- Two of these carry the flight board of a small quadcopter on a flat printed deck, which is below it in flight, and keep motor vibration from its gyro.
- Board: 22 × 32.5 mm, 4 g at most with its parts. Datum: centre of its back, y along the length.
- The deck lies 1.5 mm from the board's back.
- Parts stand on the back between y = −10.5 and 7, and soldered power leads come through from y = 13.3 on. Keep off both.
- Skirts on the deck stand at x = ±11.4.
- A hard landing is ten times the weight.
- The board must come off again for repair.
- 80 pads a year.

Screws would take board area and pass the vibration on. Double-sided foam holds, spaces and damps in one piece, and can be peeled off.

The free strips are 5.75 mm long at the front and 6.3 mm between the parts and the power leads' holes. A pad 5 mm long fits both, so one pattern serves twice. At 16 mm wide it stays 3 mm inside the board's long edges. Its thickness is the 1.5 mm gap.

The two pads give 2 × 16 × 5 = 160 mm², less their rounded corners. Ten times 4 g is 0.4 N, or 2.5 kPa, a light load for the adhesive.

They are laser-cut from sheet, which needs no die for 80 a year. The corners have a 1 mm radius.

CAD program (build123d, mm):

```python
"""Board pad, drawn about the middle of its face on the board. From the centre of the board's back, the two pads' middles lie at y = -13 and 9.5."""

from build123d import *

PAD_T, PAD_R = 1.5, 1  # double-sided foam
BOARD_PAD_W = 16
BOARD_PAD_L = 5
wide = BOARD_PAD_W
long = BOARD_PAD_L
thick = PAD_T

with BuildPart() as pad:
    with BuildSketch():
        RectangleRounded(wide, long, PAD_R)
    extrude(amount=thick)

result = pad.part
```
